Design one bush to serve both main joints of a robot's finger. Two of them face each other in each joint, four in a finger, 16 in a hand: 16,000 a year.

The moving segment has two legs, 10.6 mm apart over their outer faces, each with a 4.00 mm hole. Round each hole is a recess 5 mm across and 0.4 mm deep. The legs turn inside a fork that is 11 mm wide, and must not rub on it. Between the legs a link with a 3.7 mm wide sleeve moves past, so keep that space open. The pin is 2.97 mm thick and hardened.

A pair carries about 290 N at full grip and nearly 1 kN for a moment if the finger is leaned on. The segments are aluminium or filled nylon. Travel is up to 93 degrees, slow, with grease only at assembly.

With two bushes 3.5 mm long on a 3 mm pin, full grip gives 290 / (2 x 3 x 3.5) = 14 MPa, and a 1 kN overload 48 MPa. Phosphor bronze takes both at slow swing, and spares the aluminium or nylon from wearing on the pin. At 16,000 a year the bush is turned and reamed complete from bar.

The length comes from the space between the legs: the two noses end 3.8 mm apart and let the 3.7 mm sleeve pass.

A flange 4.8 mm across and 0.5 mm thick lies in the 0.4 mm recess. It stands out by 0.1 mm, so bronze meets the fork instead of the leg, with 0.1 mm of play on each side. The fork in turn keeps the bush from creeping out.

The barrel is 4.02 mm for a press fit, with a tapered nose. The bore is 3.03 mm, to allow for closing when pressed.

CAD program (CadQuery, mm):

```python
"""Pivot bush."""

import cadquery as cq

PIVOT_D = 3
PIN_PLAY = 0.03
BUSH_D = 4
BUSH_L = 3.5
BUSH_FLANGE_D = 4.8
BUSH_FLANGE_T = 0.5
PRESS = 0.02  # the bush's interference; it closes the bore by up to 0.015, and the bore is reamed PIN_PLAY over size
LEAD_IN = 0.3


def bush_section(length, flange):
    """A bush for a finger's pins, from its nose on; the flange stands on z = 0."""
    bore, r, rim, nose = (PIVOT_D + PIN_PLAY) / 2, (BUSH_D + PRESS) / 2, BUSH_FLANGE_D / 2, flange - length
    return [(bore, nose), (r - LEAD_IN / 2, nose), (r, nose + LEAD_IN), (r, 0), (rim, 0), (rim, flange), (bore, flange)]


section = bush_section(BUSH_L, BUSH_FLANGE_T)

result = cq.Workplane("XZ").polyline(section).close().revolve(360, (0, 0, 0), (0, 1, 0))
```
